Two shaft ends meet inside a robot's wrist flange and need a coupling that parts when the wrist is pulled off.

- Both ends carry the same external involute spline: module 0.8, 18 teeth, 16 mm over the tips, 20 mm long. Behind each is a neck of 12 mm, 9 mm long.
- Their faces stand 0.5 mm apart.
- The coupling stays on the wrist's shaft for good. The forearm's shaft slides in it as the arm warms, and must find its way in blind when a wrist is fitted.
- With the wrist off, the last 820 mm of the forearm's shaft, 20 mm thick, hang free, and its end can lie about 2 mm off the axis. That end has a 0.5 mm chamfer.
- Everything sits in a hollow shaft with a 23 mm bore, which turns at its own speed.
- Torque reaches 34 N m and reverses often; speed is up to 2,300 rpm.
- 400 are needed each year.

A plain splined sleeve does this. It is 40.5 mm long, so it covers both splines and the gap. At 21 mm outside it keeps 1 mm all round in the hollow shaft, with 2.3 mm of wall over the tooth gaps. At 34 N m that wall sees about 29 MPa in shear.

The sleeve is turned from 16MnCr5, broached right through in one pass, which leaves 12.8 mm between opposite teeth, and hardened, because one half slides under a reversing load. Flank pressure is low: 34,000 / 7.2 = 4.7 kN over 18 teeth, 1.6 mm high and 16.5 long, is 10 MPa. The flanks have 0.025 mm of play, enough to slide and thin enough for a retaining adhesive, which bonds the sleeve to the wrist's shaft.

Both mouths open to 19.5 mm in a 3.5 mm chamfer, for the blind fit. The shaft's end, 15 mm across at its chamfer, goes in if it stands within 2.25 mm of the middle. With the forearm level it sags 0.8 mm under its own weight alone, and it can lie 2 mm off. A 2 mm chamfer would open to only 16.5 mm, and miss the end beyond 0.75 mm. The deeper one still leaves 16.5 mm of full teeth in each half.

The model, in CadQuery:

```python
"""Twist sleeve, along Z from 1007 to 1047.5. The forearm's shaft comes in from below and ends at 1027; the wrist's shaft starts at 1027.5."""

import math
import cadquery as cq

CHAMFER = 0.5
BACKLASH = 0.05  # off each tooth


def polar(radius, angle):
    return radius * math.cos(math.radians(angle)), radius * math.sin(math.radians(angle))


def tooth_half_angle(module, teeth, radius):
    """Half the angle that a 20 degree involute tooth covers at a radius."""
    pitch = module * teeth / 2
    base = pitch * math.cos(math.radians(20))

    def involute(r):
        a = math.acos(min(1, base / r))
        return math.tan(a) - a

    return math.degrees((math.pi * module / 2 - BACKLASH) / (2 * pitch) + involute(pitch) - involute(radius))


def splined_hole(workplane, module, teeth, play):
    """The outline of the splined hole that a spur gear slides in, with a tooth on +X and play on its flanks."""
    pitch = module * teeth / 2
    tip, root = pitch + 1.2 * module, pitch - module
    low = max(pitch * math.cos(math.radians(20)), root)
    middle = low + 0.45 * (tip - low)

    def at(k, r, side):
        return polar(r, 360 * k / teeth + side * (tooth_half_angle(module, teeth, r) + math.degrees(play / pitch)))

    hole = workplane.moveTo(*at(0, low, -1))
    for k in range(teeth):
        hole = (
            hole.threePointArc(at(k, middle, -1), at(k, tip, -1))
            .lineTo(*at(k, tip, 1))
            .threePointArc(at(k, middle, 1), at(k, low, 1))
            .lineTo(*at(k, root, 1))
            .lineTo(*at(k + 1, root, -1))
            .lineTo(*at(k + 1, low, -1))
        )
    return hole.close()


R_OUTPUT_X = 1027
SPLINE_MODULE, SPLINE_PLAY = 0.8, 0.025
TEETH, NECK, LENGTH, GAP, SLEEVE = 18, 12, 20, 0.5, 21
MOUTH = 3.5  # catches the forearm's shaft up to 2.25 off the middle

start, end = R_OUTPUT_X - LENGTH, R_OUTPUT_X + GAP + LENGTH
outer, bore = SLEEVE / 2, (NECK + 0.5) / 2

blank = (
    cq.Workplane("XZ")
    .polyline([
        (outer - CHAMFER, start),
        (outer, start + CHAMFER),
        (outer, end - CHAMFER),
        (outer - CHAMFER, end),
        (bore + MOUTH, end),
        (bore, end - MOUTH),
        (bore, start + MOUTH),
        (bore + MOUTH, start),
    ])
    .close()
    .revolve(360, (0, 0, 0), (0, 1, 0))
)

spline = splined_hole(cq.Workplane("XY", origin=(0, 0, start)), SPLINE_MODULE, TEETH, SPLINE_PLAY).extrude(end - start)

result = blank.cut(spline)
```
